A safety lidar looks out over the front of a mobile robot. It must stand higher than the equipment tray behind it, and ahead of the tray's edge.

Lengths are from the lidar's axis towards the rear; heights from the tray's top face.
- Lidar: 0.48 kg, a base of 76 x 76 mm at height 36. It has four M4 threads from below, 56 mm apart across and 40 lengthwise.
- Its plugs leave at the back, 20 mm above the base, and reach 48 mm rearward.
- The tray ends 33 mm behind the axis. It has two M4 threads 86 mm behind the axis, 20 mm to either side of the middle.
- Two of the M4 screws that hold the tray down stand 42 mm behind the axis, 44 mm to either side of the middle. Their heads are 7 mm wide.
- The scanning plane must stay level within 1 mrad while driving, with stops of 1 m/s².
- Fitters reach the tray's screws from above, with the lidar in place.

The yearly need is 200.

One strip with two bends joins the two levels: a foot on the tray, an upright, and a shelf that reaches forward past the tray's edge. The lidar's four screws can so be driven from below, in the open. The foot runs rearward, which puts its two screws clear behind the plugs.

I use 4 mm mild steel, 76 mm wide like the lidar's base. That leaves 2.5 mm to the heads of the screws that hold the tray down, so a key reaches them from above. The lidar's 4.7 N act 50 mm ahead of the upright and tilt it by about 0.2 mrad, well inside the limit. The thickness also helps against knocks during service.

The shelf's top lies at 36 mm. Both bends have an inner radius of 5 mm, which this sheet takes without cracking, and all holes are 4.5 mm and lie clear of them. The strip is laser-cut, bent and zinc-plated; no tool is made for it.

The model, in build123d:

```python
"""Lidar bracket. y runs rearward from the robot's middle, so the lidar's axis is at y = -528; z = 0 is the tray's top face."""

from build123d import *

LIDAR_Y = -528
LIDAR_Z = 250
TRAY_Z = 210
TRAY_T = 4
TRAY_TOP = TRAY_Z + TRAY_T
BRACKET_T, BEND_R = 4, 5
LIDAR_FOOT, LIDAR_STEP, LIDAR_FEET, LIDAR_SCREWS = -425, -478, [(20, -442), (-20, -442)], (56, 40)
CLEAR = {3: 3.4, 4: 4.5, 5: 5.5, 6: 6.6, 8: 9, 10: 11, 12: 13.5}


def corners(w, h):
    return [(x * w / 2, y * h / 2) for y in (-1, 1) for x in (-1, 1)]


def shifted(places, x, y):
    return [(x + u, y + v) for u, v in places]


def bent_strip(points, width):
    """Sheet along a line of (y, z) corners, which is its middle."""
    with BuildPart() as strip:
        with BuildSketch(Plane.YZ):
            with BuildLine():
                FilletPolyline(*points, radius=BEND_R + BRACKET_T / 2)
            trace(line_width=BRACKET_T)
        extrude(amount=width / 2, both=True)
    return strip.part


MID = BRACKET_T / 2
LIDAR_STRIP = ([(LIDAR_FOOT, MID), (LIDAR_STEP, MID), (LIDAR_STEP, LIDAR_Z - TRAY_TOP - MID), (LIDAR_Y - 36, LIDAR_Z - TRAY_TOP - MID)], 76)

with BuildPart() as bracket:
    add(bent_strip(*LIDAR_STRIP))
    with Locations(*LIDAR_FEET, *shifted(corners(*LIDAR_SCREWS), 0, LIDAR_Y)):
        Hole(CLEAR[4] / 2)

result = bracket.part
```
